A spring balancer helps lift a robot's arm: a 30 mm rod pulls a plate toward your cap and squeezes two nested springs against it, with 4.7 to 12 kN over a 182 mm stroke at every pick. Zero is the barrel's mouth, outward positive. The mouth is 196 outside, bored 166, with twelve M6 threads on a 181 circle. The outer spring (160 outside, 17 wire) must end at −8, the inner one (120, 13 wire) at −16. A guide sleeve for the rod is pressed in from inside: its seat is 55 across and runs from −30 to 8, with a 62 mm shoulder at −30. A 30 × 40 × 7 wiper keeps splashes off the rod. The rod's end fitting comes as near as 76. Quantity: 300 a year.

Everything here is round and concentric, so the cap is turned from a C45 slug and drilled.

Inside it steps down like a stair. A 165.8 mm spigot centres it in the barrel. The outer spring stands on its face round a 124 mm pilot, and the inner one stands 8 mm further in, round a 92 mm pilot. Each pilot is 2 mm smaller than its spring's inside. The innermost step runs to −30, which gives the guide sleeve its full 38 mm of press length and a face for its shoulder.

The flange is 16 mm thick. Twelve M6 screws share 12 kN, 1 kN each, or about 50 MPa. A 60 mm nose, 12 mm high, holds the wiper and ends at 28, well short of the rod's fitting. Between sleeve and wiper the bore is 36 mm, clear of the rod. A 5 mm vent lets air in and out as the rod moves.

The springs push on the cap with 4.7 kN or more all through the stroke, and throw it off if its screws are undone outside a press. A bare flange wouldn't tell a fitter so. Its outer face therefore says "SPRINGS UNDER LOAD – OPEN ONLY IN A PRESS", engraved 0.5 mm deep in 6 mm letters on a 130 mm circle, between vent and screw heads.

The part in CadQuery (millimetres):

```python
"""Balancer cap. z runs outward along the rod; the barrel's mouth, the brief's zero, is at z = 235."""

import math
import cadquery as cq

LEAD_IN = 1  # chamfer on seats and shaft ends
SLIP = 0.04
CLEAR = {4: 4.5, 5: 5.5, 6: 6.6, 8: 9, 10: 11, 12: 13.5, 16: 17.5, 20: 22}

BALANCER_Z = (-300, 235)
MOUTH_D = 196
MOUTH_SCREWS = (181, 12)
CAP_SPIGOT = (166, 8)
CAP_FLANGE = 16
ROD_D = 30
WIPER = (30, 40, 7)
GUIDE_SEAT = 55
GUIDE_Z = (20, 243)
SPRING_PILOT = 8
OUTER_SPRING, INNER_SPRING = (160, 17, 12, 630), (120, 13, 14, 555)  # outside, wire, coils, free length; wound to opposite hands
SPRING_TOP = BALANCER_Z[1] - CAP_SPIGOT[1]


def disc(d, bottom, top):
    return cq.Workplane("XY", origin=(0, 0, bottom)).circle(d / 2).extrude(top - bottom)


INNER_PILOT, OUTER_PILOT = (spring[0] - 2 * spring[1] - 2 for spring in (INNER_SPRING, OUTER_SPRING))
CAP_BOSS_Z, CAP_TOP = SPRING_TOP - 22, BALANCER_Z[1] + CAP_FLANGE
CAP_NOSE, CAP_BORE = CAP_TOP + 12, ROD_D + 6
WIPER_Z = CAP_NOSE - WIPER[2] - 2

WARNING, WARNING_CIRCLE, WARNING_DEPTH = "SPRINGS UNDER LOAD – OPEN ONLY IN A PRESS", 130, 0.5  # engraved between vent and screw heads
LETTER_SIZE = 6 / 0.716  # of the font, for capitals 6 high

# spring pilots, spigot, flange and nose
cap = (
    disc(INNER_PILOT, CAP_BOSS_Z, SPRING_TOP - SPRING_PILOT).faces("<Z").chamfer(2)
    .union(disc(OUTER_PILOT, SPRING_TOP - SPRING_PILOT, SPRING_TOP).faces("<Z").chamfer(1))
    .union(disc(CAP_SPIGOT[0] - 5 * SLIP, SPRING_TOP, BALANCER_Z[1]).faces("<Z").chamfer(LEAD_IN))
    .union(disc(MOUTH_D, BALANCER_Z[1], CAP_TOP).faces(">Z").chamfer(1))
    .union(disc(2 * ROD_D, CAP_TOP, CAP_NOSE).faces(">Z").chamfer(2))
)

# guide seat, rod bore and wiper seat
cap = (
    cap.cut(disc(GUIDE_SEAT, CAP_BOSS_Z, GUIDE_Z[1] + 1))
    .cut(disc(CAP_BORE, GUIDE_Z[1] + 1, WIPER_Z))
    .cut(disc(WIPER[1], WIPER_Z, CAP_NOSE))
)
cap = cap.faces("<Z").edges(cq.selectors.RadiusNthSelector(0)).chamfer(LEAD_IN)
cap = cap.faces(">Z").edges(cq.selectors.RadiusNthSelector(0)).chamfer(0.5)

# screws and vent
top = cq.Workplane("XY", origin=(0, 0, CAP_TOP))
cap = cap.copyWorkplane(top).polarArray(MOUTH_SCREWS[0] / 2, 15, 360, MOUTH_SCREWS[1]).hole(CLEAR[6])
cap = cap.copyWorkplane(top).pushPoints([(INNER_PILOT / 2 - 6, 0)]).hole(5)

# the warning runs clockwise, so that the letters' tops point outward
warning = cq.Workplane("XY", origin=(0, 0, CAP_TOP - WARNING_DEPTH)).text(
    WARNING, LETTER_SIZE, WARNING_DEPTH, combine=False, font="Arial"
)
letters = []
for letter in warning.solids().vals():
    x = letter.BoundingBox().center.x
    angle = 90 - math.degrees(x / (WARNING_CIRCLE / 2))
    letters.append(
        letter.translate(cq.Vector(-x, WARNING_CIRCLE / 2, 0)).rotate(cq.Vector(0, 0, 0), cq.Vector(0, 0, 1), angle)
    )

result = cap.cut(cq.Workplane("XY").newObject(letters))
```
